There is a gap in the cell's side wall, between the conveyor tunnel and the upright beside the door. A hand fits through, so it has to be shut, and the operator should still see in.

Datum: front edge of the upright's outer face, at floor level; y rearward, z up. The tunnel's end post stops at y −82, with its end 8 mm outside the wall's outer face. A sheet panel, its face recessed 16 mm behind the wall's outer face, closes the wall up to z 597, and a frame rail starts at z 1,130. The upright is 60 wide and has M4 threads at y 13, z 605, 765, 925 and 1,085. The door begins at y 69. Temperature may change by 30 K. One per cell, 20 a year.

The pane can be fixed only along the upright, so it must be stiff enough to stand out about 93 mm on its own. Polycarbonate 6 mm thick does that, stays clear and does not shatter when it is knocked.

It measures 118 × 570 mm. In front it runs 10 mm behind the tunnel's end post, and since the post stands 8 mm off the wall, 2 mm of air remain: no finger gets through and the tunnel can still be removed. Below it overlaps the sheet panel by 37 mm; above it ends at the rail. Behind that overlap a slot of 16 mm stays open. Fingers can reach up it but the hand cannot follow, and the lift, the nearest thing that could crush them, moves over 200 mm away; ISO 13857 asks for 120 mm.

Over 30 K the pane grows by 570 × 0.000065 × 30 = 1.1 mm. The holes must therefore be 5.5 mm for M4 button screws, which lets the outer ones shift. The outline is routed from sheet, with 4 mm corners.

Without holes the pane could not be fixed at all. Four of 5.5 mm go right through it, 12 mm from the rear edge and 45, 205, 365 and 525 mm above the bottom edge, where they meet the upright's threads.

The model, in FreeCAD:

```python
"""Filler pane, drawn flat about the middle of its inner face: x forward, y up, z out of the wall.

From the datum on the upright, that middle is at y -34, z 845.
"""

import FreeCAD as App
import Part
from FreeCAD import Vector

PANE_T = 6
FILLER_Y, FILLER_Z = (782, 900), (560, 1130)  # its edges in y and z; y counts from the cell's front, where the datum is at 875
HOLE_D, HOLE_X, HOLE_Y = 5.5, -47, (-240, -80, 80, 240)  # over the upright's M4 threads, 12 from the rear edge


def block(x, y, z, r):
    """A rectangle between two x and two y, with corner radius r, extruded between two z."""
    box = Part.makeBox(x[1] - x[0], y[1] - y[0], z[1] - z[0], Vector(x[0], y[0], z[0]))
    upright = [e for e in box.Edges if e.BoundBox.ZLength > (z[1] - z[0]) / 2]
    return box.makeFillet(r, upright)


def mid(size):
    return -size / 2, size / 2


pane = block(mid(FILLER_Y[1] - FILLER_Y[0]), mid(FILLER_Z[1] - FILLER_Z[0]), (0, PANE_T), 4)
holes = [Part.makeCylinder(HOLE_D / 2, PANE_T + 2, Vector(HOLE_X, y, -1)) for y in HOLE_Y]
pane = pane.cut(holes)

result = pane
Part.show(result)
```
